Inside a microscope's stand, a hollow shaft passes the focus drive from a gear wheel at its left end to a rack pinion. Measured from the stand's middle, positive to the left, it turns in 8.00 mm bores from 45 to 73.5 and from −58 to −68.5. The pinion, 8 mm wide with an 8.00 mm bore and 5.75 mm pitch radius, sits at −24 to −16 and goes on before the shaft enters from the right. The wheel, 5 mm wide with a 7.50 mm bore, goes on afterwards and must stop at 73.55. A separate 5.77 mm tube turns inside the shaft. A user forcing the knobs at an end stop puts 1.1 N m through it. It is greased for life; 1,000 a year.

Between an inner tube of 5.77 mm and bearings of 8.00 mm there is room only for a thin wall. I take stainless 304 tube with a 6.1 mm bore, saw it to 146 mm and grind the outside to 7.95 mm.

Grinding also makes the two press seats. The pinion's is 8.03 mm, and the wheel's is 7.53 mm. The step from 7.95 down to 7.53 stops the wheel at 73.55, just clear of the bearing's end.

The wheel seat is the weakest in torsion: 1,100 N mm gives 23 MPa. Bending is worse. At a forced stop the rack pushes with about 203 N between bearings 103 mm apart, so the moment is 203 × 65 × 38 / 103 = 4,870 N mm, or about 150 MPa. The shaft bends roughly 0.16 mm then, but under a nosepiece of 10 N less than 0.01 mm.

The model, in CadQuery:

```python
"""Pinion shaft."""

import cadquery as cq

RACK_X = 20
SLEEVE_END = 73.5
OUTPUT_AT = SLEEVE_END + 0.05
OUTPUT_W = 5

start = -67.5

result = (
    cq.Workplane("XY", origin=(0, 0, start))
    .circle(7.95 / 2).extrude(-RACK_X - 4 - start)
    .faces(">Z").workplane().circle(8.03 / 2).extrude(8)
    .faces(">Z").workplane().circle(7.95 / 2).extrude(OUTPUT_AT + RACK_X - 4)
    .faces(">Z").workplane().circle(7.53 / 2).extrude(OUTPUT_W)
    .faces(">Z").workplane().hole(6.1)
)
```
